A derailleur is clamped to a curved tab on a bicycle frame. This part passes the bolt's force to the outside of the tab and lets the derailleur be turned a little about the tab's upright axis before tightening.

- Tab: outside radius 7.6 mm, with an upright slot 6 mm wide.
- Bolt: M5, through the slot, clamping with 5 kN.
- On the other side: a flat washer, 12.4 mm across.
- The part must span the slot and bear on both of its sides.
- Wet, salty roads. Yearly need 50,000.

The part needs one flat face for the washer and one hollow face for the tab. I make it round, 12 mm across, with a 5.5 mm hole for the bolt. A saddle of 7.6 mm radius is cut across one end, so it lies on the tab over almost its whole width and can slide round it.

It bears on about 20 mm² at each side of the slot, so 5 kN gives roughly 120 MPa. The middle is 2.8 mm thick to carry that over the 6 mm gap.

The horns rise 2.4 mm above the middle and end in small flats. Taken to the full 12 mm width, the curve would run out to feather edges, which a powder press can't fill and a frame would chip.

Every surface can be formed along the bolt's axis, so it is pressed and sintered from stainless powder. That needs no machining and no plating.

The model, in FreeCAD:

```python
"""Concave washer."""

import FreeCAD as App
import Part
from FreeCAD import Vector

SADDLE = (12, 5.5, 2.8)
SADDLE_HORN = 2.4
SADDLE_R = 7.6


def ring(outside, bore, height):
    return Part.makeCylinder(outside / 2, height).cut(
        Part.makeCylinder(bore / 2, height)
    )


d, bore, t = SADDLE
saddle = Part.makeCylinder(
    SADDLE_R, 2 * d, Vector(0, -d, t + SADDLE_R), Vector(0, 1, 0)
)
washer = ring(d, bore, t + SADDLE_HORN).cut(saddle)

result = washer
Part.show(result)
```
